- Job: keeps one row of 3.5 mm steel balls spaced between a fixed rail and a moving slide, and carries the small pinion that times it.
- Datum: the centre of the ball row, where the pinion sits.
- Rail and slide faces stand 1 mm either side of the datum. A flange of the slide lies 2.9 mm above it.
- Pinion: 5.8 mm across, 1.3 mm thick, turning on an upright steel pin of 1 x 5 mm.
- Travel is 40 mm. At one end only 61.7 mm of raceway overlaps, and all the balls must stay within it.
- The balls resist a tipping moment of 4.9 N m, so they should be many and widely spread. The cage itself carries only their drag.
- Balls must stay in when the slide is drawn out. Greased, indoors, 5 to 50 °C.
- 4,000 a year.

Acetal slides well on steel and is springy enough to snap over the balls, and moulding can form all the pockets at once, as their lips are shared between the two faces.

The cage is 61 mm long, just under the 61.7 mm overlap. Six balls on each side of the pinion, 4.5 mm apart, spread over 56 mm and leave at least 0.8 mm of wall between pockets. Each pocket is part of a 3.65 mm sphere. In the 1.6 mm plate its opposite lips come within about 3.3 mm of each other, so a 3.5 mm ball snaps in and stays. If the lips ran all the way round, a 3.65 mm core would have to strip through a 3.28 mm mouth, an undercut of 11%, and acetal bears about 5%. So each pocket has lips only above and below the ball on one face, and only at its two sides on the other face, and runs out straight at 3.7 mm elsewhere; the cores then draw straight from both sides, and the ball is still held both ways. The 0.05 mm over the sphere's width keeps cores that stand slightly out of line from leaving a new undercut.

The plate clears rail and slide by 0.2 mm a side. A hub 1.8 mm thick gives the pin's hole some wall. That hole is 5 mm deep in a height of 5.4, so its floor holds the pin from below, and the slide's flange, 0.2 mm above, holds it from above.

CAD program (build123d, mm):

```python
"""Cage. The balls snap into round pockets. The pinion's pin is a slip fit; the floor of its hole and the slide's flange keep it in."""

from build123d import *

RELIEF_W = 1.5
CAGE_L = 61
CAGE_H = 5.4
CAGE_T = 1.6
CAGE_R = 1
POCKET_D, WINDOW_L, HUB_L, HUB_T = 3.65, 6.2, 3, 1.8
BALL_XS = [side * (5.5 + 4.5 * i) for side in (-1, 1) for i in range(6)]
MOUTH_D, MOUTH_W = 3.7, 2.7  # where a pocket runs out straight, between its lips
AXLE_L = 5
AXLE_HOLE = 1.05
SUB = Mode.SUBTRACT

with BuildSketch() as mouth:
    Circle(MOUTH_D / 2)
    Rectangle(2 * MOUTH_D, MOUTH_W, mode=Mode.INTERSECT)

with BuildPart() as cage:
    with BuildSketch(Plane.XZ):
        RectangleRounded(CAGE_L, CAGE_H, CAGE_R)
    extrude(amount=CAGE_T / 2, both=True)
    Box(HUB_L, HUB_T, CAGE_H)
    Box(WINDOW_L, HUB_T, RELIEF_W, mode=SUB)
    with Locations(*[(x, 0, 0) for x in BALL_XS]):
        Sphere(POCKET_D / 2, rotation=(90, 0, 0), mode=SUB)
    # One face keeps the lips above and below each ball, the other those at its sides, so that the cores draw straight
    for turn, way in ((0, 1), (90, -1)):
        with BuildSketch(Plane.XZ):
            with Locations(*[Location((x, 0, 0), (0, 0, turn)) for x in BALL_XS]):
                add(mouth.sketch)
        extrude(amount=way * CAGE_T, mode=SUB)
    with Locations((0, 0, CAGE_H / 2)):
        Hole(AXLE_HOLE / 2, AXLE_L)

result = cage.part
```
